- Fills the space between a strut's trailing edge and a round transponder on an underwater vehicle, so that one band round both holds them firmly. Two are used, one above the other.
- Datum: middle of the strut's chord, x forward, in mm.
- Strut: 100 chord, 25 thick back to x = -5, then tapering to 8 at x = -50. No holes may be drilled in it here.
- Transponder: 100 across, upright, axis at x = -164, 5 kg.
- The band runs straight from the strut's front corners to the transponder's sides. One place has a steel band 12 wide, the other a 7 mm cord.
- Sea water and frost.
- Four a year.

Band tension does all the holding, so the saddle only has to seat both bodies and keep them apart. It is one flat profile milled from HDPE plate. At 15 thick it is wider than the 12 band.

The front is a fork that lies on the strut's tapered flanks from x = -50 to -20. Pulling the band tight draws this wedge onto the taper and centres it without a hole in the strut. A 10 mm round relief at the trailing edge keeps its corners from bearing first.

The back is a hollow of radius 50. Its horns reach 20 past the transponder's front and stop it from rolling sideways. They are still about 5 thick at their ends.

The outer sides follow the band's own straight line, so it lies on the saddle along its length and keeps it from slipping out. Solid plastic, 64 long on the middle line less the relief, carries the squeeze between strut and transponder.

The model, in build123d:

```python
"""Transponder saddle."""

import math
from build123d import *

AFT_STRUT_X = -410
CHORD, STRUT_T, CREASE, TRAIL_T = 100, 25, -5, 8
STRUT_SADDLE_T = 15
TRANSPONDER_X = -574
TRANSPONDER_R = 50


def sin(a):
    return math.sin(math.radians(a))


def cos(a):
    return math.cos(math.radians(a))


def polar(r, a, *z):
    return (r * cos(a), r * sin(a), *z)


def rounded(corners, radius):
    with BuildSketch() as outline:
        area = sum(a[0] * b[1] - a[1] * b[0] for a, b in zip(corners, corners[1:] + corners[:1]))
        Polygon(*(corners if area > 0 else corners[::-1]), align=None)
        if radius:
            fillet(outline.vertices(), radius)
    return outline.sketch


def window(x0, x1, y0, y1, radius=0):
    return rounded([(x0, y0), (x1, y0), (x1, y1), (x0, y1)], radius)


def disc(x, y, d):
    with BuildSketch() as outline:
        with Locations((x, y)):
            Circle(d / 2)
    return outline.sketch


def wrapped(rounds, grow=0):
    """What a strap encloses that is drawn round the circles (x, y, r), given counter-clockwise."""
    rounds = [(Vector(x, y), r + grow) for x, y, r in rounds]
    normals = [math.degrees(math.atan2((b - a).Y, (b - a).X) - math.acos((p - q) / (b - a).length))
               for (a, p), (b, q) in zip(rounds, rounds[1:] + rounds[:1])]
    with BuildSketch() as outline:
        with BuildLine():
            for k, (centre, r) in enumerate(rounds):
                following, next_r = rounds[(k + 1) % len(rounds)]
                if r:
                    CenterArc(centre, r, normals[k - 1], (normals[k] - normals[k - 1]) % 360)
                Line(centre + polar(r, normals[k]), following + polar(next_r, normals[k]))
        make_face()
    return outline.sketch


STRUT_SECTION = [(CHORD / 2, STRUT_T / 2), (CREASE, STRUT_T / 2), (-CHORD / 2, TRAIL_T / 2),
                 (-CHORD / 2, -TRAIL_T / 2), (CREASE, -STRUT_T / 2), (CHORD / 2, -STRUT_T / 2)]
FAR = 200
STRUT_FRONT_CORNERS = [(CHORD / 2, -STRUT_T / 2, 0), (CHORD / 2, STRUT_T / 2, 0)]
TRANSPONDER_ROUNDS = [*STRUT_FRONT_CORNERS, (TRANSPONDER_X - AFT_STRUT_X, 0, TRANSPONDER_R)]


def strut_saddle(rounds, aft, fore, *cuts):
    """A wedge that a strap draws onto a strut's trailing edge."""
    with BuildPart() as saddle:
        with BuildSketch():
            add(wrapped(rounds))
            add(window(aft, fore, -FAR, FAR), mode=Mode.INTERSECT)
            Polygon(*STRUT_SECTION, align=None, mode=Mode.SUBTRACT)
            add([disc(-CHORD / 2, 0, TRAIL_T + 2), *cuts], mode=Mode.SUBTRACT)
        extrude(amount=STRUT_SADDLE_T)
    return saddle.part


centre = TRANSPONDER_X - AFT_STRUT_X

result = strut_saddle(TRANSPONDER_ROUNDS, centre + 30, -20, disc(centre, 0, 2 * TRANSPONDER_R))
```
